- Eight steel tie rods clamp a stack of 340 fuel cells. This part keeps each rod apart from the live plates and stops the cells from sagging between the end plates.
- Datum: rear face of the front end plate, on the rod's axis; y points back.
- Rod: 8 mm across, earthed, under 4 kN of pull.
- Cells: bare plate edges 8 mm from the rod's axis, from y 20 to 497. Up to 700 V to the rod, as on the vehicle's link.
- Rear end plate: at y 517.4. It may move 4 mm forward as the cells settle, and must not be stopped.
- Case floor and roof: 9 mm from the rod's axis.
- Load: about 40 kg of cells (estimate) at 5 g on the four lower rods: 40 × 9.81 × 5 / 4 = 490 N each, spread along the cells.
- Damp air with traces of hydrogen, up to 80 °C.
- Yearly need: 2,400.

PTFE tube does both jobs. It insulates, takes up no water, and is slippery, so the plates' edges can slide along it while the cells settle.

- **Section:** standard 5/16 × 5/8 inch tube, 7.94 mm inside and 15.88 mm outside. It needs only sawing to length.
- **Outside:** the radius of 7.94 mm fills the 8 mm between rod axis and plate edges to within 0.06 mm, so the cells lie on the sleeves almost without play. About 1 mm stays free to the case. At 5 g the rod bends by more than that: 490 × 517³ / (384 × 210,000 × 201) = 4.2 mm with its ends held stiffly, or about 2.5 mm with the help of its pull. The lower sleeves then come to rest on the case floor, which carries the cells after about 1.1 mm of sag, or some 0.01 mm from one cell to the next.
- **Bore:** 0.06 mm smaller than the rod, so the sleeve grips it and does not wander. Near 80 °C the bore has grown by about as much and the grip is all but gone; the two end plates then keep the sleeve over the cells.
- **Wall:** 3.97 mm of solid PTFE between rod and live plates.
- **Length:** 505 mm from the front plate. At 20 °C it ends 7.6 mm beyond the cells and 12.4 mm short of the rear end plate. PTFE grows by about 0.125 mm per metre and kelvin, so at 80 °C the sleeve has gained 0.505 × 0.125 × 60 = 3.8 mm, and leaves the end plate 517.4 − 505 − 3.8 = 8.6 mm. PTFE's step in length near 19 °C can take another 2 mm of that, and 6.6 mm stay for the plate's 4 mm of travel. A sleeve of 513 mm, shorter by the travel alone, would stop the plate after 0.6 mm when hot.

The model, in build123d:

```python
"""Rod sleeve. Insulates a tie rod and holds the cells against sagging.

Drawn from its front end along z, which is the brief's y.
"""

from build123d import *

Z = Vector(0, 0, 1)
ORIGIN = (0, 0, 0)
CASE_Y0 = -30
CELL_PITCH = 1.4
END_CELLS, PACKS, PACK_CELLS = 5, 11, 30
CELLS = 2 * END_CELLS + PACKS * PACK_CELLS
INSULATOR_T = 20
CELLS_Y0 = CASE_Y0 + INSULATOR_T
CELLS_Y1 = CELLS_Y0 + (CELLS + 1) * CELL_PITCH
END_PLATE_Y = CELLS_Y1 + INSULATOR_T
STACK_TRAVEL = 4  # the stack is pressed to its length within 0.5; its rear end can then follow the springs by so much
ROD_SLEEVE_ROOM = 8  # for PTFE's growth: 3.8 up to 80 C, and as much as 2 in its step near 19 C
ROD_SLEEVE_BORE, ROD_SLEEVE_D, ROD_SLEEVE_L = 7.94, 15.88, round(END_PLATE_Y - CASE_Y0 - STACK_TRAVEL - ROD_SLEEVE_ROOM)  # tube 5/16 x 5/8 in, tight on its rod


def oblong(us, vs, r=0):
    return [(us[0], vs[0], r), (us[1], vs[0], r), (us[1], vs[1], r), (us[0], vs[1], r)]


def turned(profile, at=ORIGIN, way=Z, mode=Mode.ADD):
    """A profile of (radius, height) or (radius, height, corner radius), revolved about the way."""
    frame = Plane(origin=at, z_dir=way)
    with BuildSketch(Plane(origin=at, x_dir=frame.x_dir, z_dir=-frame.y_dir)) as half:
        with BuildLine():
            Polyline([p[:2] for p in profile], close=True)
        make_face()
        for r, h, radius in (p for p in profile if len(p) > 2 and p[2]):
            fillet(half.vertices().sort_by_distance((r, h))[0], radius)
    revolve(half.sketch, Axis(at, way), mode=mode)


inside = ROD_SLEEVE_BORE
outside = ROD_SLEEVE_D
length = ROD_SLEEVE_L

with BuildPart() as ring:
    turned(oblong((inside / 2, outside / 2), (0, length)))

result = ring.part
```
